- Three cable sockets on an ankle exoskeleton need a fixed place, where an assistant can plug in the cabinet's leads before each session.
- Mounting face: the flat inner side of a carbon strut, about 28 mm wide at that point. The strut must not be drilled.
- Sockets: side by side, with their axes along the strut. Each has a waist 6.4 mm across and 10.6 mm long, between collars 7 mm across.
- Sockets must go in and come out by hand, without tools, when a sensor is replaced.
- Loads: plugging and unplugging along the socket's axis, and the swing of walking.
- The wearer's leg is on the same side, so stay low.
- Yearly need: 12.

Hand fitting without tools calls for snap clasps, and an undrilled strut calls for a bonded base. I print both as one piece in PA12, which bends without cracking. It is built with the socket axes upright, so the clasps flex within the layers and do not peel them apart.

Three clasps stand at a 9.5 mm pitch on a 1.2 mm plate. The whole is 27.8 mm wide, just within the strut's 28 mm, and leaves 2.5 mm between neighbouring collars. Each clasp has a 1.2 mm wall and a mouth of 5.8 mm, so each lip springs 0.3 mm to let the 6.4 mm waist in.

The holder is 10 mm long. The collars close over its ends with 0.6 mm of total play and take the plugging force, so the lips do not have to grip. Socket centres lie 5.5 mm from the strut, and the clasps end 8 mm from it.

CAD program (FreeCAD, mm):

```python
"""Socket holder. Three clasps on a plate: x along the sockets, z away from the strut."""

import math

import FreeCAD as App
import Part
from FreeCAD import Vector

SOCKET_D = 6.4
SOCKET_PITCH = 9.5
CLASP_LENGTH, CLASP_WALL, CLASP_BARB, SOCKET_HEIGHT = 10, 1.2, 0.3, 5.5

r, mouth = SOCKET_D / 2 + CLASP_WALL, SOCKET_D - 2 * CLASP_BARB
x0 = -CLASP_LENGTH / 2
foot = r - SOCKET_HEIGHT / math.tan(math.radians(70))  # half width at the plate

width = 2 * (SOCKET_PITCH + r)
plate = Part.makeBox(CLASP_LENGTH, width, CLASP_WALL, Vector(x0, -width / 2, 0))

bodies, cutters = [], []
for lane in (-1, 0, 1):
    y = lane * SOCKET_PITCH
    center = Vector(x0, y, SOCKET_HEIGHT)
    profile = Part.makePolygon([
        Vector(x0, y - foot, 0),
        Vector(x0, y + foot, 0),
        Vector(x0, y + r, SOCKET_HEIGHT),
        Vector(x0, y - r, SOCKET_HEIGHT),
        Vector(x0, y - foot, 0),
    ])
    bodies.append(Part.Face(profile).extrude(Vector(CLASP_LENGTH, 0, 0)))
    bodies.append(Part.makeCylinder(r, CLASP_LENGTH, center, Vector(1, 0, 0)))

    # socket, mouth and the open top of the clasp
    cutters.append(Part.makeCylinder(SOCKET_D / 2, CLASP_LENGTH, center, Vector(1, 0, 0)))
    cutters.append(Part.makeBox(CLASP_LENGTH, mouth, r, center - Vector(0, mouth / 2, 0)))
    cutters.append(Part.makeBox(CLASP_LENGTH, 2 * r, r, center + Vector(0, -r, r / 2 + 0.3)))

holder = plate.multiFuse(bodies)
for cutter in cutters:
    holder = holder.cut(cutter)

result = holder.removeSplitter()
Part.show(result)
```
